Each side of a mobile robot has a rocker that swings a few degrees to follow the floor. This piece is the rocker's bearing housing.

Requirements, measured from the middle of the hinge along its axis:
- Turns on a fixed 20 mm pin in a fork with 56.4 mm between its faces.
- Takes two bought flanged dry bushes: 23 mm outside, 15 mm long behind a flange 1.5 mm thick and 30 mm across.
- Is welded into the rocker's 10 mm arm plate, which lies 12 to 22 mm outboard; the arm's hole is cut to suit.
- Carries 3 kN across the axis, and a tilting moment of 55 N m.
- Side play about 0.2 mm at each end.
- Dry indoor floor dust; no greasing.
- 1,000 a year.

The tilting moment decides the length, because the farther apart the bushes, the smaller the couple on them. I use the whole fork: 56.4 less two flanges and two plays of 0.2 leaves a tube of 53 mm. Behind a 1.7 mm chamfer each bush has 13.3 mm of seat, and the middles of the seats are 36.3 mm apart. The moment adds 1.52 kN to the 1.5 kN that each bush carries, and 3.02 kN on 20 x 13.3 mm is about 11 MPa, which is modest for a dry bush.

The outside is 34 mm. That leaves a 6 mm wall for the weld, 5.5 mm once the bore is finished, and an end face that backs the 30 mm flange out to its edge. It is turned from S355, which welds readily to the arm. Weld heat would distort a finished seat, so the bore gets its final size in the welded rocker. A tube turned to 23 mm would leave that cut nothing to remove, so it is turned with a 22 mm bore, and bored to 23 H7 after welding. A 0.5 mm chamfer at each mouth would start the bushes straight, but it is too small for the radius of about 1 mm under their flanges, which would hold them off the end faces and use up the 0.2 mm of play. So I turn each mouth out to 26.4 mm at 45 degrees, which leaves a 1.7 mm chamfer on the finished bore. If that bore lies 0.3 mm off the tube's middle, the chamfer is still 1.4 mm at its narrowest.

CAD program (CadQuery, mm):

```python
"""Hinge tube, as turned for welding. z = 0 is its inboard end, 26.5 mm from the middle of the hinge; z points outboard."""

import cadquery as cq

HINGE_TUBE = (34, 53)
BUSH_D = 23
BORE_STOCK, MOUTH = 1, 1.7  # left in the bore, which is finished to 23 H7 in the welded rocker; chamfer that then remains

d, length = HINGE_TUBE
bore, mouth = BUSH_D - BORE_STOCK, BUSH_D + 2 * MOUTH
depth = (mouth - bore) / 2

result = (
    cq.Workplane("XY")
    .circle(d / 2)
    .circle(bore / 2)
    .extrude(length)
    .edges(cq.selectors.RadiusNthSelector(0))
    .chamfer(depth)
)
```
